- Closes a stator slot toward the rotor, so that no wire can reach the slot's mouth or the iron beside it.
- Datum: motor axis, along the slot's centre line. The stack is 70 mm long.
- The slot already has a liner 0.25 mm thick, standing 3 mm out at each end. Its two lips lie on the tooth shoes; their edges stand 27.3 mm from the axis and leave 3.6 mm open between them.
- The lined tooth flanks diverge outward at 15° to either side; they are 6.9 mm apart at the lips.
- The nearest wire lies 29.26 mm from the axis, measured along the tooth.
- Fitted from one end after winding, then varnished and baked.
- Insulation for 400 V, class F, 155 °C. Any path from wire to iron must exceed 3 mm.
- 60,000 a year.

A flat strip would cover the gap, but the path under it from wire to iron would be only its 1.6 mm lap on the liner's lip. So I fold the strip into a channel. Its back rests on the edges of both lips and laps each by 1.6 mm, and its legs run 1.9 mm up the lined flanks. A spark must go down a leg and then along the lip, about 3.5 mm in all.

The legs stop at 29.2 mm along the tooth, just short of the first wire. The wedge is 76 mm long, so it ends level with the liner and guards the stack's edges too.

The material is a laminate of PET film between resin-filled PET fleeces, class F, 0.35 mm thick. Plain PET film wouldn't last at 155 °C. It is cut on a steel-rule die and folded hot over a form, with an inside radius of one thickness. The fleece takes up varnish, which bonds the wedge to the liner.

The part in CadQuery (millimetres):

```python
"""Slot wedge. A channel that shuts the slot between the shoes and the coils."""

import math
import cadquery as cq

SHEET, SHEETS = 0.5, 140
STACK = SHEET * SHEETS
TEETH = 12
TOOTH_W = 7
HALF_PITCH = 180 / TEETH
LINER_T = 0.25
LINER_OVER = 3
WEDGE_AT, WEDGE_TO, WEDGE_T = 27.3, 29.2, 0.35


def beside_tooth(*points):
    """Points along and across a tooth, as they lie in the slot on +X beside it."""
    c, s = math.cos(math.radians(HALF_PITCH)), math.sin(math.radians(HALF_PITCH))
    return [(x * c + y * s, y * c - x * s) for x, y in points]


def wedge_corners(inset=0):
    """The slot wedge on +X, inset from its outside: its back lies on the liner's lips, and its legs on the liner's sides."""
    side, lean = TOOTH_W / 2 + LINER_T + inset, math.radians(HALF_PITCH)
    back = WEDGE_AT + inset
    half = beside_tooth((WEDGE_TO, side), ((back - side * math.sin(lean)) / math.cos(lean), side))
    return [(x, -y) for x, y in half] + half[::-1]


thickness = WEDGE_T

film = (
    cq.Workplane("XY")
    .polyline(wedge_corners() + wedge_corners(thickness)[::-1])
    .close()
    .extrude(STACK + 2 * LINER_OVER)
)

# inner bends, then outer bends
film = film.edges("|Z").edges(">>X[1]").fillet(thickness)
film = film.edges("|Z").edges("<X").fillet(2 * thickness)

result = film
```
